End wall under a cabinet's lower top: 60 a year, at most 5 kg. Datum: lower rear corner of its inner face. "In" means forward, "up" means height, in mm. Case depth 356; top 1,054 up.

- Rail tenons, 7.8 thick, 10 long: 19 in at 0–74, 362–381 and 837–856 up; 40 in at 990–1,054; 342 in at 0–70 and 990–1,054.
- Back panels: edges 7.6 thick, 19 in, entering 5.5.
- Floor tongue: 7.8 thick, 7.5 long, 48–316 in, underside 60 up.
- Bearer screws: 102 and 307 in, 342 and 657 up.
- Hinge leaves: 64 x 14.5 x 1.8 at the front edge, centred 155 and 905 up; three screws each, 346 in and 22 apart.
- Corner blocks inside: 50 and 314 in, 30 up.
- Plinth outside, grain front to back: screws 100 and 256 in, 29 up.
- Top dowels, 6 thick: 60, 178 and 296 in, 7 outward.

Each shelf adds 140 N; a hinge pulls 165 N. Humidity: 30–65%.

Five kilograms allows about 20 mm of teak at 650 kg/m³. I take 16 mm, which weighs 3.9 kg. The blank is edge-glued with upright grain, then routed on its inner face and bored in a jig.

The 10 mm tenons get mortises 11 mm deep, so 5 mm of wood stays outside. Their ends are flat, so that rails and side bear on each other; a small cross cut squares each closed end, and the rail's shoulder hides it. The panel groove needs only 6 mm and the floor's slot 8 mm.

Hinge leaves are let in by their full 1.8 mm. Their pilots go 13 mm deep and stop 3 mm short of the outer face.

Tenons this short hold little against a pull, so countersunk screws from outside draw the side onto the corner blocks. The plinth hides their heads. The plinth doesn't swell along its length but the side does, so its front screw has a round hole and its rear screw a slot.

CAD program (FreeCAD, mm):

```python
"""Low side. The brief's datum lies at x = 8, y = 0, z = 28, and the inner face looks along +x."""

import FreeCAD as App
import Part
from FreeCAD import Vector

OVERALL_D = 371
LOW = 1110
PLINTH_T = 15
PLINTH_H = 58
DEPTH = OVERALL_D - PLINTH_T
SIDE = 16
TOP_T = 28
EASE = 2
LOW_Z = LOW - TOP_T
FOOT_H = 28
PANEL_Y = 19
BACK_T = 30
GROOVE, FIT, CORNER = 8, 0.2, 4
TENON_T = GROOVE - FIT
MORTISE = 11
NOOK = 3
HEAD_GROOVE, FOOT_GROOVE, STEP_GROOVE, SIDE_GROOVE, HOUSING = 15, 6, 10, 6, 8  # depths
DOWEL_D = 6
DOWEL_L = 30
DOWEL_END = 60
DOWEL_HOLE = DOWEL_L / 2 + 1
UPRIGHT_DOWELS, UPRIGHT_DOWEL_IN = (DOWEL_END, DEPTH / 2, DEPTH - DOWEL_END), 7  # from the back, and from the inner face


class Rail:
    def __init__(self, y, z, height, thick, line, below, above):
        self.y, self.z, self.height, self.thick = y, z, height, thick
        self.line, self.below, self.above = line, below, above


BACK_BOTTOM = Rail(0, FOOT_H, 80, BACK_T, PANEL_Y, 0, FOOT_GROOVE)
NARROW = [Rail(0, z, 40, BACK_T, PANEL_Y, HEAD_GROOVE, FOOT_GROOVE) for z in (375, 850)]
BACK_LOW = Rail(0, LOW_Z - 64, 64, 50, 40, STEP_GROOVE, 0)  # its tenon stands in front of the panel groove
FRONT_T, FRONT_RAIL = 22, BACK_LOW.height
FRONT_Y = DEPTH - FRONT_T
FRONT_BOTTOM = Rail(FRONT_Y, FOOT_H, 70, FRONT_T, 8, 0, 0)
FRONT_LOW = Rail(FRONT_Y, LOW_Z - FRONT_RAIL, FRONT_RAIL, FRONT_T, 8, 0, 0)
SILL = FRONT_BOTTOM.z + FRONT_BOTTOM.height
BOTTOM_T = 20
BOTTOM_SHOULDER = 18
BOTTOM_Z = BACK_BOTTOM.z + BACK_BOTTOM.height - BOTTOM_T
BLOCK, BLOCK_H = 40, BOTTOM_Z - FOOT_H
BLOCKS = (BACK_T + BLOCK / 2, FRONT_Y - BLOCK / 2)
PLINTH_SCREWS = (DEPTH / 2 - 100, 100 - DEPTH / 2)  # in the hole, in the slot
SHELVES = (385, 700)
BEARER_H = 30
BEARER_SCREWS = (115, -90)
BEARER_Y = (BACK_LOW.thick + FRONT_Y) / 2
PILOT_4, CLEAR_4, HEAD_4, SLOT_W, SLOT_PLAY = 2.8, 4.5, 8, 5, 8
PILOT_35 = 2.5
SHORT_PILOT = 13
GAP = 2
DOOR_H = FRONT_LOW.z - SILL - 2 * GAP
DOOR_Z = SILL + GAP + DOOR_H / 2
HINGE_L = 64
LEAF_W = 17.5
LEAF_T = 1.8
PAIR_PITCH = 750
HINGE_SCREW_IN, HINGE_SCREW_PITCH, PROUD = 10, 22, 3


def slot(y, z, length, width, depth, angle=0):
    """A round-ended slot, sunk from the inner face; at angle 0 it runs from back to front."""
    x, r, s = SIDE / 2, width / 2, (length - width) / 2
    a, b = Vector(x, y - s, z - r), Vector(x, y + s, z - r)
    c, d = Vector(x, y + s, z + r), Vector(x, y - s, z + r)
    outline = Part.Wire([
        Part.LineSegment(a, b).toShape(),
        Part.Arc(b, Vector(x, y + s + r, z), c).toShape(),
        Part.LineSegment(c, d).toShape(),
        Part.Arc(d, Vector(x, y - s - r, z), a).toShape(),
    ])
    solid = Part.Face(outline).extrude(Vector(-depth, 0, 0))
    return solid.rotated(Vector(x, y, z), Vector(1, 0, 0), angle)


def pilot(y, z, diameter):
    """A short pilot hole, sunk from the inner face."""
    return Part.makeCylinder(diameter / 2, SHORT_PILOT, Vector(SIDE / 2, y, z), Vector(-1, 0, 0))


def countersunk(start, direction):
    """A clearance hole through the side with a 90 degree countersink at its start."""
    shank = Part.makeCylinder(CLEAR_4 / 2, SIDE, start, direction)
    return shank.fuse(Part.makeCone(HEAD_4 / 2, 0, HEAD_4 / 2, start, direction))


def mortise(body, rail, top):
    """As long as its tenon. It runs out at the upright's ends; elsewhere it ends in a flat seat."""
    y, in_groove = rail.y + rail.line, rail.line == PANEL_Y
    low, high = rail.z + rail.below * in_groove - FIT / 2, rail.z + rail.height - rail.above * in_groove + FIT / 2
    body = body.cut(Part.makeBox(MORTISE, GROOVE, high - low, Vector(SIDE / 2 - MORTISE, y - GROOVE / 2, low)))
    if low > FOOT_H:
        body = body.cut(slot(y, low + NOOK / 2, GROOVE + NOOK, NOOK, MORTISE))
    if high < top:
        body = body.cut(slot(y, high - NOOK / 2, GROOVE + NOOK, NOOK, MORTISE))
    return body


# The upright
side = Part.makeBox(SIDE, DEPTH, LOW_Z - FOOT_H, Vector(-SIDE / 2, 0, FOOT_H))
uprights = [e for e in side.Edges if e.Length > 2 * DEPTH]
side = side.makeFillet(EASE, [e for e in uprights if e.CenterOfMass.x < 0 or e.CenterOfMass.y < EASE])

# Mortises for rails and pilots for bearers
for rail in [BACK_BOTTOM, *NARROW, BACK_LOW, FRONT_BOTTOM, FRONT_LOW]:
    side = mortise(side, rail, LOW_Z)
side = side.cut([pilot(BEARER_Y + y, z - BEARER_H / 2, PILOT_4) for z in SHELVES for y in BEARER_SCREWS])

# Groove for the back panels
groove_top = BACK_LOW.z + BACK_LOW.below
side = side.cut(
    slot(PANEL_Y, (BOTTOM_Z + groove_top) / 2, groove_top - BOTTOM_Z + GROOVE, GROOVE, SIDE_GROOVE, 90)
)

# Housing for the tongue of the bottom, which reaches to the front rails
rear, front = BACK_T + BOTTOM_SHOULDER - CORNER, FRONT_Y - BOTTOM_SHOULDER + CORNER
side = side.cut(slot((rear + front) / 2, BOTTOM_Z + TENON_T / 2, front - rear + GROOVE, GROOVE, HOUSING))

# Countersunk fixings across the grain: one screw stays, the other slides
fixed, sliding = (DEPTH / 2 + y for y in PLINTH_SCREWS)
screw_z = FOOT_H + PLINTH_H / 2
side = side.cut(countersunk(Vector(SIDE / 2, fixed, screw_z), Vector(-1, 0, 0)))
side = side.cut(slot(sliding, screw_z, SLOT_PLAY + SLOT_W, SLOT_W, SIDE))
rim = [
    e
    for e in side.Edges
    if abs(e.CenterOfMass.x - SIDE / 2) < 0.1
    and abs(e.CenterOfMass.y - sliding) < SLOT_PLAY
    and abs(e.CenterOfMass.z - screw_z) < SLOT_W
]
side = side.makeChamfer((HEAD_4 - SLOT_W) / 2, rim)

# Two screws, which the plinth covers, draw it onto the corner blocks
side = side.cut([countersunk(Vector(-SIDE / 2, y, FOOT_H + BLOCK_H / 2), Vector(1, 0, 0)) for y in BLOCKS])

# Top dowels
side = side.cut([
    Part.makeCylinder(DOWEL_D / 2, DOWEL_HOLE, Vector(SIDE / 2 - UPRIGHT_DOWEL_IN, y, LOW_Z - DOWEL_HOLE))
    for y in UPRIGHT_DOWELS
])

# Recesses and pilots for the door's two hinges, from the front edge of the face
hinges = [DOOR_Z + a * PAIR_PITCH / 2 for a in (-1, 1)]
seat_w, seat_l = 2 * (LEAF_W - PROUD) + FIT, HINGE_L + FIT
for z in hinges:
    seat = Part.makeBox(LEAF_T, seat_w, seat_l, Vector(SIDE / 2 - LEAF_T, DEPTH - seat_w / 2, z - seat_l / 2))
    side = side.cut(seat.makeFillet(CORNER, [e for e in seat.Edges if e.Length < CORNER]))
side = side.cut([
    pilot(DEPTH - HINGE_SCREW_IN, z + b * HINGE_SCREW_PITCH, PILOT_35) for z in hinges for b in (-1, 0, 1)
])

result = side.removeSplitter()
Part.show(result)
```
